A contest robot built from toy bricks has a leaning frame and a level keel, tied together on each side by a triangle. This part is the triangle's short side.

- It joins two parallel pins, 16 mm apart.
- It lies in an 8 mm wide slot of the grid between two beams, whose faces stand 0.1 mm back from the slot's edges; one pin enters from each side.
- Each pin has a 4.94 mm shank, a collar of 6.0 x 0.7 mm at the slot's edge, and a split bead, 5.5 mm across, that must spring open from 7.1 mm beyond that edge.
- Load: allow 15 N along the line of the pins. This is a cautious figure, half of the robot's 30 N ramming blow.
- Children push it on and pull it off by hand. It should be useful elsewhere on an 8 mm grid.
- 200,000 a year, indoors.

Two pins 16 mm apart on an 8 mm grid leave room for a third hole between them. The robot does not use it, but it makes the piece useful in other models.

I mould it in ABS as a round-ended bar, 23.4 mm long, 7.4 mm wide and 7.8 mm thick, which leaves 0.2 mm to each neighbour. The holes are 4.9 mm, so the 4.94 mm shank rubs. Each has a recess of 6.2 x 0.8 mm at both ends: one takes the pin's collar, the other lets its bead open, and the bar works either way round.

The mould parts at mid-thickness, and the sides and holes draft 0.6 degrees both ways from there. Beside a hole about 17 mm² remains, so the straight pull of 15 N gives 0.9 MPa. The pins enter from opposite sides, so the pull also acts 4 mm off the bar's middle: 60 N mm on a section modulus of about 18 mm³ adds 3.3 MPa. Some 4 MPa in all is little for ABS, which yields near 40 MPa.

The part in build123d (millimetres):

```python
"""Upright 3."""

import math
from functools import cache
from build123d import *

PITCH = 8.0
GAP = 0.1  # a piece ends this far inside its grid cell
DRAFT = 0.6  # degrees on every deep wall
LEAN = math.tan(math.radians(DRAFT))
WIDE = PITCH - 2 * GAP  # a piece one stud wide
HOLE_D = 4.9
RECESS_D, RECESS = 6.2, 0.8
BUSH_D = 7.4


def grid(nx, ny, z=0.0, x=0.0):
    """The middles of nx by ny grid cells."""
    return [(x + (i - (nx - 1) / 2) * PITCH, (j - (ny - 1) / 2) * PITCH, z) for i in range(nx) for j in range(ny)]


def turned(profile, mode=Mode.ADD):
    """An outline of (radius, z) revolved about z."""
    with BuildSketch(Plane.XZ) as section:
        Polygon(*profile, align=None)
    return revolve(section.sketch, Axis.Z, mode=mode)


def beam_holes(places, drafted=False):
    """Technic holes along the z of each place, recessed at both ends."""
    step, lean = WIDE / 2 - RECESS, LEAN * drafted
    half = [(HOLE_D / 2 + step * lean, step), (RECESS_D / 2, step), (RECESS_D / 2 + 2 * RECESS * lean, WIDE / 2 + GAP), (0, WIDE / 2 + GAP)]
    with BuildPart(mode=Mode.PRIVATE) as hole:
        turned([*((r, -z) for r, z in half[::-1]), *[(HOLE_D / 2, 0)] * drafted, *half])
    with Locations(*places):
        add(hole.part, mode=Mode.SUBTRACT)


@cache
def make_upright(n):
    """A studless beam along x, its holes along z."""
    with BuildPart() as upright:
        with BuildSketch() as outline:
            SlotCenterToCenter((n - 1) * PITCH, BUSH_D)
        extrude(outline.sketch, WIDE / 2, both=True, taper=DRAFT)
        beam_holes(grid(n, 1), drafted=True)
    return upright.part


result = make_upright(3)
```
